Design the rigid core that joins the rubber skirt of a vacuum cup to a robot gripper, 10,000 a year. Heights count from the top of the rubber hub. Above it, a G3/8 stud with 12 mm of thread screws in and brings the vacuum; its sealing ring needs a flat face from 18 to 22 mm in diameter, at most 12 mm up, and a spanner must hold the core itself. Below, the rubber hub is 40 mm across to 9 mm depth, and the skirt's back falls to 13.7 mm depth at 30 mm radius, with a groove 0.6 mm deep there. The gripped, oily sheet lies at 17.1 mm depth. The skirt needs backing to 60 mm diameter but must flex freely beyond 64 mm. Loads are 225 N of pull, 113 N sideways at the sheet, and 300 N upwards on any 40° arc at 28 mm radius. The core may weigh 45 g.

Backing the skirt to 60 mm calls for a wide plate, and 45 g rules out steel. I turn the core from 6061-T6 bar, with a 61.5 mm plate dished to follow the space between skirt and sheet.

The edge is 1 mm thick, between 15 and 16 mm depth, which leaves rubber on both sides. The edge load bends the plate hardest at its six 5 mm flow holes, on a 44 mm circle. There 10.4 mm of the 40° arc remains beside a hole, 2.55 mm thick: 300 × 6 / (10.4 × 2.55² / 6) = 160 MPa, under the 240 MPa yield. The holes let rubber join through the plate, and a 27 mm neck above a 35 mm collar locks the hub.

The boss is 25 mm across and 10 mm high, with 22 mm flats that keep spanner torque out of the rubber. The port is tapped 15 mm deep to give the stud 12 mm of full thread, and an 8 mm bore carries the air on.

CAD program (FreeCAD, mm):

```python
"""Connector."""

import math
import FreeCAD as App
import Part
from FreeCAD import Vector

seam_chamfer = 0.2  # on the flange's top edge, at its seam with the rubber hub
boss_d = 25
boss_h = 10
boss_chamfer = 0.5
boss_root_r = 0.5
across_flats = 22  # common spanner size
flange_d = 30
flange_h = 3
neck_d = 27  # anchor groove between the two collars
neck_h = 3
collar_d = 35  # lower collar
buried_h = 12  # to the flat middle of the underside
plate_d = 61.5  # dished backing plate, which keeps the skirt from being drawn into a cone
plate_depth = 16  # to the underside of its edge
plate_back_angle = 26  # thickens the plate at the flow holes, for a slanted sheet that bears on one edge
plate_land = 1  # level ring at the plate's edge, which keeps the rubber's cover under the groove in the skirt's back
dish_angle = 13.5
flow_holes = 6  # the rubber fills both sides of the plate through them and is keyed in them
flow_hole_d = 5
flow_circle_d = 44
buried_r = 0.5  # keeps the buried edges from starting tears
thread_d = 16.662  # G3/8 female, ISO 228-1
thread_depth = 15  # 12 of full thread for an ISO 1179 stud, and the tap's lead
tap_drill_d = 15.25
port_depth = 17.5
drill_point = 140
countersink_d = 17
bore_d = 8  # nominal air bore
bore_chamfer = 0.2


def slope(angle):
    return math.tan(math.radians(angle))


plate_rim = plate_d / 2 - buried_r  # where the plate's fully rounded edge begins
plate_foot = plate_rim - plate_land  # where the plate's back begins to rise
plate_root_h = plate_depth - 2 * buried_r - (plate_foot - collar_d / 2) * slope(plate_back_angle)
dish_flat = plate_rim - (plate_depth - buried_h) / slope(dish_angle)  # radius of the underside's flat middle
point_slope = slope(90 - drill_point / 2)


def rounded_path(corners):
    """Edges along these corners (x, z, radius), with an arc at each corner that has a radius."""
    points = [Vector(x, 0, z) for x, z, radius in corners]
    edges = []
    start = points[0]
    for i in range(1, len(points) - 1):
        corner, radius = points[i], corners[i][2]
        if radius == 0:
            edges.append(Part.LineSegment(start, corner).toShape())
            start = corner
            continue
        back = (points[i - 1] - corner).normalize()
        ahead = (points[i + 1] - corner).normalize()
        half = back.getAngle(ahead) / 2
        arc_start = corner + back * (radius / math.tan(half))
        arc_middle = corner + (back + ahead).normalize() * (radius / math.sin(half) - radius)
        arc_end = corner + ahead * (radius / math.tan(half))
        edges.append(Part.LineSegment(start, arc_start).toShape())
        edges.append(Part.Arc(arc_start, arc_middle, arc_end).toShape())
        start = arc_end
    edges.append(Part.LineSegment(start, points[-1]).toShape())
    return edges


def connector_outline():
    """Half section of the connector's turned outside: boss, flange, anchor groove, collar and backing plate."""
    collar_top = -flange_h - neck_h
    edge_under, edge_over = (plate_rim, -plate_depth), (plate_rim, 2 * buried_r - plate_depth)
    plate_edge = Part.Arc(Vector(edge_under[0], 0, edge_under[1]),
                          Vector(plate_d / 2, 0, buried_r - plate_depth),
                          Vector(edge_over[0], 0, edge_over[1])).toShape()
    path = rounded_path([
        (edge_over[0], edge_over[1], 0),
        (plate_foot, 2 * buried_r - plate_depth, 0),
        (collar_d / 2, -plate_root_h, buried_r),
        (collar_d / 2, collar_top, buried_r),
        (neck_d / 2, collar_top, buried_r),
        (neck_d / 2, -flange_h, buried_r),
        (flange_d / 2, -flange_h, buried_r),
        (flange_d / 2, -seam_chamfer, 0),
        (flange_d / 2 - seam_chamfer, 0, 0),
        (boss_d / 2, 0, boss_root_r),
        (boss_d / 2, boss_h - boss_chamfer, 0),
        (boss_d / 2 - boss_chamfer, boss_h, 0),
        (0, boss_h, 0),
        (0, -buried_h, 0),
        (dish_flat, -buried_h, 0),
        (edge_under[0], edge_under[1], 0),
    ])
    return Part.Face(Part.Wire([plate_edge] + path))


def connector_body():
    """The connector's outside, with the flow holes through its backing plate."""
    body = connector_outline().revolve(Vector(0, 0, 0), Vector(0, 0, 1), 360)
    hole = Part.makeCylinder(flow_hole_d / 2, plate_depth + 2, Vector(flow_circle_d / 2, 0, -plate_depth - 1))
    holes = [hole.rotated(Vector(0, 0, 0), Vector(0, 0, 1), i * 360 / flow_holes) for i in range(flow_holes)]
    return body.cut(holes)


connector = connector_body()

# Two spanner flats, down to the flange
flat = Part.makeBox(flange_d, boss_d, 2 * boss_h, Vector(-flange_d / 2, across_flats / 2, 0))
flat_root = [e for e in flat.Edges if e.CenterOfMass.distanceToPoint(Vector(0, across_flats / 2, 0)) < 0.001]
flat = flat.makeFillet(boss_root_r, flat_root)
connector = connector.cut([flat, flat.rotated(Vector(0, 0, 0), Vector(0, 0, 1), 180)])

# G3/8 port with its countersink, and the air bore under it
thread_end, port_end = boss_h - thread_depth, boss_h - port_depth
port_points = [
    (0, -buried_h),
    (bore_d / 2 + bore_chamfer, -buried_h),
    (bore_d / 2, bore_chamfer - buried_h),
    (bore_d / 2, port_end - (tap_drill_d - bore_d) / 2 * point_slope),
    (tap_drill_d / 2, port_end),
    (tap_drill_d / 2, thread_end),
    (thread_d / 2, thread_end),
    (thread_d / 2, boss_h - (countersink_d - thread_d) / 2),
    (countersink_d / 2, boss_h),
    (0, boss_h),
    (0, -buried_h),
]
port = Part.Face(Part.makePolygon([Vector(x, 0, z) for x, z in port_points]))
connector = connector.cut(port.revolve(Vector(0, 0, 0), Vector(0, 0, 1), 360))

result = connector.removeSplitter()
Part.show(result)
```
